Design the fixed housing of a vent cartridge in a loader's hydraulic coupler block; 8,000 a year. Positions are in mm from the block's face, plus outward.

- Block: M48x1.5 to -17, a seat 53.5 across at -1.5, and a 45 bore from -21 that holds drain oil at 10 bar.
- Slider: barrel 38.92, rear shoulder at -5, neck 24. It must stop after a 4 mm push inward.
- Piston on the neck: head 29.92; it must stop with its front at -17.5. The ring ahead of it, at 350 bar, must match the area of an 18 tail.
- Rear body: front face at -27, pilot bore 37 to -30, then M36x1 to -37.

Oil pushes the cartridge outward with 24.7 kN. A hand spanner must remove it on the loader, where the axis is 33 above the mounting plane. A moving sleeve comes back to +14.5. Mud and salt reach the front.

The housing balances the slider, stops it both ways and holds the cartridge in the block. It is turned from C45, with piston bore, neck bore, pilot and threads cut in one chucking so that they share an axis.

- **Bore:** 30 mm, because 30² - 24² = 18² makes ring and tail areas equal.
- **Stops:** a step to 27 mm at -17.5 meets the piston; a floor at -9 meets the slider after 4 mm.
- **Thread:** 11 mm of M48x1.5, half of it metal, sees 24,700 / (π × 47 × 5.5) = 30 MPa in shear.
- **Wall:** under the outer seal groove it is 41.8 over 30 mm. With the piston pushed in, pressure reaches there and hoop stress is 35 × (20.9² + 15²) / (20.9² - 15²) = 109 MPa.
- **Hexagon:** 50 mm across flats, with corners turned to 54 mm, so they clear the mounting plane by 6 mm.
- **Front groove:** it holds a felt wiper against mud.

Zinc protects the outside; the bores are plugged during plating.

The model, in CadQuery:

```python
"""Bushing."""

import math

import cadquery as cq

CAVITY_THREAD = (48, 1.5)
CAVITY_D = 45
SPOT_DEPTH = 1.5
BREAK = 0.3
LEAD = 0.8
VENT_STROKE = 4
HEX_AF, HEX_CORNERS, HEX_BACK, BUSH_FRONT, COLLAR_D = 50, 54, 1, 12.5, 52
SLIDER_D = 39
NECK_D = 24
PISTON_D = 30
NECK_BORE = NECK_D + 0.2
BUSH_PILOT_D = 37
PILOT = 3
PILOT_PLAY = 0.03
BUSH_PLAY = 0.3
TAPER, TAPER_DROP = 1.5, 1  # length and change in diameter of the glide rings' lead-ins
SLIDER_STOP = -5
PISTON_FRONT = -17.5
BUSH_STEP = -27
BUSH_BACK = -37
ROOT_R = 1.2  # chamfer where the neck bore meets the floor; it clears the round between the slider's neck and shoulder
BUSH_THREAD, BUSH_RELIEF = (*CAVITY_THREAD, -4, -15), (45.6, -SPOT_DEPTH, -4)
SPIGOT_THREAD, SPIGOT_RELIEF = (36, 1, -31.5, BUSH_BACK), (34.6, BUSH_STEP - PILOT + BREAK, -31.5)
GLAND = 5
ROD_GROOVE = (NECK_D + GLAND, -11.5, -13.7)
BUSH_GROOVE = (41.8, -22, -24.7)
WIPER_GROOVE = (44, 11, 7.5)
GALLERY_D, GALLERY_FRONT = 27, -15  # oil room ahead of the piston


def turned(*outline):
    """Revolves an outline of (diameter, z) corners about z; a third number chamfers that corner."""
    corners = [cq.Vector(d / 2, z) for d, z, *_ in outline]
    points = []
    for i, (corner, (_, _, *size)) in enumerate(zip(corners, outline)):
        if size:
            for neighbour in (corners[i - 1], corners[(i + 1) % len(corners)]):
                points.append(corner + (neighbour - corner).normalized() * size[0])
        else:
            points.append(corner)
    return cq.Workplane("XZ").polyline(points).close().revolve(360, (0, 0, 0), (0, 1, 0))


def groove(d, front, back, inside=False):
    section = cq.Workplane("XY").workplane(offset=back).circle(d / 2)
    if not inside:
        section = section.circle(d)
    return section.extrude(front - back)


def flats(across, back):
    return (
        cq.Workplane("XY")
        .workplane(offset=back)
        .circle(across)
        .polygon(6, across / math.cos(math.pi / 6))
        .extrude(across)
    )


(thread, _, _, thread_end), spigot = BUSH_THREAD, SPIGOT_THREAD[0]
pilot, pilot_end, floor = BUSH_PILOT_D - PILOT_PLAY, SPIGOT_RELIEF[1], SLIDER_STOP - VENT_STROKE

result = (
    turned(
        (SLIDER_D, BUSH_FRONT, BREAK), (HEX_AF - 1, BUSH_FRONT), (HEX_CORNERS, BUSH_FRONT - 1.2),
        (HEX_CORNERS, HEX_BACK + 1), (COLLAR_D, HEX_BACK), (COLLAR_D, -SPOT_DEPTH, BREAK), (thread, -SPOT_DEPTH),
        (thread, thread_end, 1), (CAVITY_D - BUSH_PLAY, thread_end), (CAVITY_D - BUSH_PLAY, BUSH_STEP, LEAD),
        (pilot, BUSH_STEP), (pilot, pilot_end + BREAK), (spigot, pilot_end), (spigot, BUSH_BACK, LEAD),
        (PISTON_D + TAPER_DROP, BUSH_BACK, BREAK), (PISTON_D + TAPER_DROP, pilot_end - TAPER), (PISTON_D, pilot_end),
        (PISTON_D, PISTON_FRONT), (GALLERY_D, PISTON_FRONT), (GALLERY_D, GALLERY_FRONT),
        (NECK_BORE, GALLERY_FRONT, BREAK), (NECK_BORE, floor, ROOT_R), (SLIDER_D, floor),
    )
    .cut(groove(*BUSH_RELIEF))
    .cut(groove(*SPIGOT_RELIEF))
    .cut(groove(*BUSH_GROOVE))
    .cut(groove(*WIPER_GROOVE, inside=True))
    .cut(groove(*ROD_GROOVE, inside=True))
    .cut(flats(HEX_AF, HEX_BACK))
)
```
